This is the top of a welded rack gripper, where it meets the robot. Zero is the tool axis, X toward the rack.

Above is an ISO 9409-1-50-4-M6 flange, 63 mm across: four M6 on a 50 mm circle at 45°, a 6 mm dowel at X 25 that stands out 6 mm, and a loose centring ring of 31.5 mm that also stands out 6 mm and can slide 2 mm back into the flange. Below, a square aluminium tube, 60 mm outside and 52 inside, is welded on centrally. The flange screws are driven up through it.

At X 51 hangs an air cylinder. Its M22 thread passes through, with a 30 mm shoulder below and a 27 mm nut above. The thread leaves 12 mm between shoulder and nut. Fitters should be able to take the cylinder out sideways, with its jaw raised and still attached.

The rack weighs 3 kg, sits 520 mm off the axis and may be stopped at 4 g. 300 a year.

The cylinder's thread sets the thickness: 12 mm fills the space between shoulder and nut. The plate is 6061, so it welds to the aluminium tube. It is laser-cut to 128 × 76 mm, which leaves 8 mm beside the tube for the weld.

A slot 22.4 mm wide, open at the front, takes the cylinder. With the nut loosened, it slides out with its jaw still on.

At 4 g the rack bends the joint with 3 × 4 × 9.81 × 0.52 = 61 N m. Two pairs of screws 35.4 mm apart share it, about 0.9 kN a screw, which is light for M6.

The 31.5 mm H7 recess is 6 mm deep and the reamed dowel hole 7 mm. With the four 6.6 mm holes, they are machined after welding, because the heat would pull them out of place. The recess stops halfway, so the centring ring can't drop through.

CAD program (CadQuery, mm):

```python
"""Gripper plate, drawn upside down: the face against the flange lies on z = 0, and Z points down toward the tube."""

import cadquery as cq

LEAD = 0.5  # lead-in chamfers
CLEAR = {3: 3.4, 4: 4.5, 5: 5.5, 6: 6.6, 8: 9, 10: 11, 12: 13.5, 16: 17.5}

FLANGE_RECESS = 31.5
FLANGE_BOLTS = 50
FLANGE_DOWEL = [(25, 0)]
GRIP_T = 12
CYLINDER_X = 51


def grip_blank():
    """The cylinder slides into an open slot."""
    slot = (
        cq.Workplane("XY")
        .center((CYLINDER_X + 100) / 2, 0)
        .slot2D(100 - CYLINDER_X + 2 * 11.2, 2 * 11.2)
        .extrude(GRIP_T)
    )
    return (
        cq.Workplane("XY")
        .center(8, 0)
        .rect(128, 76)
        .extrude(GRIP_T)
        .edges("|Z")
        .fillet(12)
        .cut(slot)
    )


# centring ring
piece = grip_blank().faces("<Z").workplane(origin=(0, 0, 0)).hole(FLANGE_RECESS, 6)
piece = (
    piece.faces("<Z")
    .edges(cq.selectors.NearestToPointSelector((0, 0, 0)))
    .chamfer(LEAD)
)

# dowel
piece = piece.faces("<Z").workplane(origin=(0, 0, 0)).pushPoints(FLANGE_DOWEL).hole(6, 7)

# flange screws
piece = (
    piece.faces("<Z")
    .workplane(origin=(0, 0, 0))
    .polarArray(FLANGE_BOLTS / 2, 45, 360, 4)
    .hole(CLEAR[6])
)

result = piece
```
